Needed: 1,200 a year, two for each UAV. One sits at each end of the compression spring that holds a camera arm down, and keeps the spring in place.

- Spring: 16 mm outside, 1.2 mm wire, closed ends, 8 to 15 N.
- Each seat stands on a 3 mm plywood plate with an 8.2 mm hole on the spring's axis. It may not project beyond the plate's far side.
- As the arm swings, one plate tilts by 12° against the other. The arm's pivot is 57 mm from the spring's axis, so the tilting seat also moves 2.6 mm sideways, toward the pivot. The spring must neither slip off nor catch.
- At its shortest the spring has 25 mm between the seats' faces.
- Damp air, dust, and a swing at every landing.

The load is only 15 N and passes straight through a flange into the plywood, so nylon is ample and will not rust or wear the wire. Printing from powder needs no tool, and hundreds of such small pieces fit among others in one build.

An 8 mm stem, 3 long, centres the seat in its hole and ends flush with the plate. The flange, 18 mm across and 1.5 thick, reaches 1 mm beyond the coils.

The spigot is 13 mm at its foot, in a spring of 13.6 mm bore. It tapers to 11 mm over its 4 mm height. When the plate tilts by 12°, its sideways move adds about 7°, and the spring leans by 19° to the spigot. The closed end coil lies flat on the flange, so the lean counts over the upper 2.8 mm of the spigot: 2.8 × tan 19° = 0.96 mm. With the 0.3 mm of play at the foot that makes 1.26 mm, and the taper leaves 1.3 mm. So the coils do not catch, but they only just clear the tip. A 4 mm hole runs through the whole piece.

The model, in CadQuery:

```python
"""Spring seat. Along z from the plywood, with its stem in a hole there."""

import cadquery as cq

PLY = 3
SPRING_SEAT = (18, 1.5, 13, 4, 8)  # flange, its thickness, spigot, its length, stem


def turned(profile):
    """A round piece from its half outline (radius, z)."""
    return cq.Workplane("XZ").polyline(profile).close().revolve(360, (0, 0, 0), (0, 1, 0))


flange, thick, spigot, long, stem = SPRING_SEAT

result = turned([
    (2, -PLY),
    (stem / 2 - 0.5, -PLY),
    (stem / 2, 0.5 - PLY),
    (stem / 2, 0),
    (flange / 2, 0),
    (flange / 2, thick),
    (spigot / 2, thick),
    (spigot / 2 - 1, thick + long),
    (2, thick + long),
])
```
